Please design the plate that takes 270 W from a processor's lid into five heat pipes. Take the centre of its top face as datum, x across, y along, z up.

The lid is 48 mm in x and 68 in y, and presses up with 1,120 N. An aluminium frame bears on the top face near both y ends. The frame's underside is at z = −5, and the plate has to reach the lid first. Inside the frame there is 65 mm of room in y, and 50.6 between lugs in x.

The pipes are 6 mm thick, with their axes at z = 0 and a pitch of 9 in y. Each is level from x = −10 to 10, then bends upward at a centreline radius of 18; the outer ones lean outward by 4 mm in 25. They are soldered in with 0.05 mm all round. Yearly need: 30,000.

Heat has to cross this plate with little loss, so it is copper. At 270 W over 50 × 64 mm, the 2.45 mm left under the grooves costs about 0.5 K.

The plate is 5.5 mm thick, so its face stands 0.5 mm proud of the frame and meets the lid first. Its 50 mm covers the lid across. Its 64 mm fits the frame's room, but leaves 2 mm of the lid bare at each end.

The grooves are 6.1 mm wide and half round, since the pipes' axes lie in the top face. They follow the pipes into their bends and run out of the face about 21 mm from the middle, which adds contact beyond the level part. Ribs of 2.9 mm stay between them.

The plate is sawn from flat bar and the grooves are milled with a ball cutter. Nickel plating protects its other faces. The contact face is finished after soldering, when the heat can no longer warp it.

The part in CadQuery (millimetres):

```python
"""Contact plate. Here z counts from the frame's underside, so the brief's datum, the centre of the top face, lies at z = 5."""

import math
import cadquery as cq

SEAT_Z = 5
PLATE_W, PLATE_L, PLATE_T = 50, 64, 5.5  # lies on the lid of the LGA4189 package
PIPE_D, PIPES, PIPE_X, LEG_PITCH, BED_PITCH = 6, 5, 28, 11, 9
PIPE_BEND = 18
PIPE_KNEE = 30
SOLDER = 0.05
PLATE_Z = SEAT_Z - PLATE_T
ROWS = [k - PIPES // 2 for k in range(PIPES)]


def pipe(row, diameter):
    """The bed of a pipe and its two bends, which lean outwards to the wider pitch of the legs."""
    plane = cq.Plane(
        origin=(0, row * BED_PITCH, SEAT_Z),
        xDir=(1, 0, 0),
        normal=(0, SEAT_Z - PIPE_KNEE, row * (LEG_PITCH - BED_PITCH)),
    )
    bed = PIPE_X - PIPE_BEND
    mid_x = bed + PIPE_BEND * math.sin(math.radians(45))
    mid_y = PIPE_BEND * (1 - math.cos(math.radians(45)))
    path = (
        cq.Workplane(plane)
        .moveTo(-PIPE_X, PIPE_BEND)
        .threePointArc((-mid_x, mid_y), (-bed, 0))
        .lineTo(bed, 0)
        .threePointArc((mid_x, mid_y), (PIPE_X, PIPE_BEND))
    )
    start = plane.toWorldCoords((-PIPE_X, PIPE_BEND, 0))
    section = cq.Plane(origin=start, xDir=(1, 0, 0), normal=plane.yDir)
    return cq.Workplane(section).circle(diameter / 2).sweep(path)


plate = cq.Workplane("XY", origin=(0, 0, PLATE_Z)).box(
    PLATE_W, PLATE_L, PLATE_T, centered=(True, True, False)
)
for row in ROWS:
    plate = plate.cut(pipe(row, PIPE_D + 2 * SOLDER))

result = plate
```
